To change a crane's reach, the user pulls one pin, slides the boom and puts the pin back, by hand and often in gloves.

The pin crosses two square tubes, one sliding in the other. The outer is 70 mm wide, and the holes in both are 13 mm. It goes in from one side and is secured on the other by an R-clip of 2.5 mm wire, made for pins of 9 to 13 mm. A keeper chain ties pin and clip together. It is fixed to the pin's outer end by an M4 x 10 screw through a 2 mm link.

The tubes carry the bending themselves. The pin stops them sliding: 8.9 kN hangs from the boom, which can tilt 60 degrees, so up to 7.7 kN acts along it. Outdoors, 1,000 a year.

A 12 mm pin slips easily into 13 mm holes and suits the clip. It works in double shear. Just inside the outer tube's 4 mm wall, on the head's side, the M4 hole takes 12.6 of the shank's 113 mm²: 7,700 N / (2 x 100.5 mm²) = 38 MPa there, so the size comes from handling and the clip, not from strength.

Under the head it is 84 mm long. The 3 mm clip hole is 77 mm from the head, 7 mm outside the tube, which leaves room for the clip's wire. A 1.5 mm chamfer on the tip helps it find the second tube's hole.

The head is 16 mm across, enough to stop at a 13 mm hole, and 4 mm thick. An M4 thread, 11 mm deep, runs through it into the shank for the chain's screw, which reaches 8 mm in.

It is turned in one piece from C45 and zinc plated.

The model, in OpenSCAD:

```openscad
// Length pin.

$fn = 96;

KEEPER_THREAD = 4;
PIN_D = 12;
PIN_L = 84;
PIN_CLIP = 77;
CLIP_HOLE = 3;
PIN_HEAD_D = 16;
PIN_HEAD_T = 4;
// M4 for the chain's screw
PIN_TAP = 11;
PIN_DRILL = 14;
PIN_CORE = 3.3;
PIN_CHAMFER = 1.5;

eps = 0.01;

module clip_hole() {
    translate([0, 0, -PIN_CLIP])
        rotate([0, 90, 0])
            cylinder(d = CLIP_HOLE, h = 2 * PIN_D, center = true);
}

// Hole drilled down from the top of the head
module head_hole(d, depth) {
    translate([0, 0, PIN_HEAD_T - depth])
        cylinder(d = d, h = depth + eps);
}

// Shank and head in one turned profile
module blank() {
    rotate_extrude()
        polygon([
            [0, -PIN_L],
            [PIN_D / 2 - PIN_CHAMFER, -PIN_L],
            [PIN_D / 2, -PIN_L + PIN_CHAMFER],
            [PIN_D / 2, 0],
            [PIN_HEAD_D / 2, 0],
            [PIN_HEAD_D / 2, PIN_HEAD_T],
            [0, PIN_HEAD_T]
        ]);
}

module pin() {
    difference() {
        blank();
        head_hole(KEEPER_THREAD, PIN_TAP);
        head_hole(PIN_CORE, PIN_DRILL);
        clip_hole();
    }
}

pin();
```
